A tension spring snaps our vacuum breaker open. Its two hooks each need a pin, and one design should serve both ends.

One pin sits in a 10 mm thick steel lever on the main shaft, whose end is round and 24 mm across. The other sits in an 8 mm stainless lug under the lid. The lid is never plated or painted, and dew forms on it.

Seen from the back of either plate, the middle of the hook lies 27 mm out. That leaves 17 mm between hook and lever, and 19 mm between hook and lug. The pin may not stand out at the back.

The spring is of 4.5 mm wire. It pulls 420 N with the breaker open and 670 N closed. The lever swings 30° at each operation, and the hook turns on its pin. It mustn't creep along it. Two per breaker: 3,000 a year.

Bending at the lug's face decides the diameter: 670 N × 19 mm on a 12 mm pin is 75 MPa, which 304 bears easily. In the lever, a 12 mm pin still leaves 6 mm of metal round its hole.

The hook's place is a neck turned with a 3 mm radius down to 8 mm. The 4.5 mm wire settles at its bottom and can't creep out, and the round groove has no corner from which a crack could start. The neck itself carries mostly shear, 670/50 = 13 MPa.

Since the neck's middle is 27 mm from the welded end, the same pin fits both plates with its end flush at the back. It is 34 mm long, so that a full-diameter rim remains outside the hook.

Stainless bar needs no plating, which suits the bare lid. It only has to be cut, chamfered and necked on the lathe.

The model, in build123d:

```python
"""Opening pin."""

from functools import cache
from build123d import *

HOOK_PIN_D, HOOK_PIN_L, HOOK_NECK = 12, 34, (8, 27, 6)  # the neck as (diameter, distance from the welded end, width)
CUT = Mode.SUBTRACT
STANDING = (Align.CENTER, Align.CENTER, Align.MIN)


@cache
def dowel(d, length):
    with BuildPart() as part:
        Cylinder(d / 2, length, align=STANDING)
        chamfer(part.edges().filter_by(GeomType.CIRCLE), d / 12)
    return part.part


@cache
def make_opening_pin():
    neck, reach, width = HOOK_NECK
    with BuildPart() as part:
        add(dowel(HOOK_PIN_D, HOOK_PIN_L))
        with Locations((0, 0, reach)):
            Torus((neck + width) / 2, width / 2, mode=CUT)
    return part.part


result = make_opening_pin()
```
